A breaker's closing thrust passes through a toggle, which a trip must be able to fold at any point of the stroke. Its lower half is a pair of links; design one shape for both.

Measure from the lower pin toward the knee pin, 90 mm away. Both pins are 11.94 mm thick. Each link has the room between 8.3 and 15 mm from the toggle's middle plane. A steel stop pin with 7.94 mm ends joins the pair, 62 mm along and 5 mm to the rear. The upper half rests on it.

A kicker pushes on the rear edge of one link. As the toggle moves, the contact wanders from about 58 to 108 mm along. That edge must be straight: it starts 18 mm from the lower pin's axis and comes to 10.5 mm behind the pins' line at 114 mm.

The pair carries about 6 kN, an estimate still to be tested. 300 a year.

The kicker decides the outline. Its contact reaches 108 mm along, but a link that simply ended in a 12 mm radius round the knee would stop at 102 mm, and late in the stroke the kicker would meet only its round end. So the rear edge runs on as a horn. An 18 mm radius round the lower pin and a 4 mm radius at the horn's tip have the required straight edge as their common tangent.

Each link takes half the thrust. In a 12 mm hole through 6 mm plate that is 3000/(12 x 6) = 42 MPa of bearing pressure, which S355 carries unhardened. The 6 mm thickness also leaves 0.7 mm of the given room.

The links are laser cut, so the horn costs no extra operation. The stop pin's ends are welded into 8 mm holes, which makes the pair one rigid piece. Only then are both pin holes reamed in line through the two links, since welding would pull finished holes out of line.

The model, in FreeCAD:

```python
"""Toggle link. Its rear flank runs on past the knee, and so stays in front of the kicker through the whole stroke."""

import math

import FreeCAD as App
import Part
from FreeCAD import Vector


def polar(centre, radius, angle):
    return centre + Vector(radius * math.cos(math.radians(angle)), radius * math.sin(math.radians(angle)), 0)


def heading(a, b):
    return math.degrees(math.atan2(b.y - a.y, b.x - a.x))


O = Vector(0, 0, 0)
CHEEK_T = 6
TOGGLE_LENGTH = 90
TOGGLE_STOP = Vector(62, -5, 0)
TOGGLE_EYE = 18
TOGGLE_HORN = Vector(114, -6.5, 0)
HORN_R = 4


def holes(d, *centres):
    return [Part.makeCylinder(d / 2, CHEEK_T, centre) for centre in centres]


def link(a, radius_a, b, radius_b):
    """Two round ends and the tangents between them."""
    way, lean = heading(a, b), math.degrees(math.acos((radius_a - radius_b) / a.distanceToPoint(b)))
    back = [polar(a, radius_a, way + turn) for turn in (lean, 180, -lean)]
    nose = [polar(b, radius_b, way + turn) for turn in (-lean, 0, lean)]
    wire = Part.Wire([
        Part.Arc(*back).toShape(),
        Part.LineSegment(back[2], nose[0]).toShape(),
        Part.Arc(*nose).toShape(),
        Part.LineSegment(nose[2], back[0]).toShape(),
    ])
    return Part.Face(wire)


piece = link(O, TOGGLE_EYE, TOGGLE_HORN, HORN_R).extrude(Vector(0, 0, CHEEK_T))
piece = piece.fuse(link(O, TOGGLE_EYE - 2, Vector(TOGGLE_LENGTH, 0, 0), 12).extrude(Vector(0, 0, CHEEK_T)))
piece = piece.removeSplitter()
piece = piece.cut(holes(12, O, Vector(TOGGLE_LENGTH, 0, 0)))
piece = piece.cut(holes(8, TOGGLE_STOP))

result = piece
Part.show(result)
```
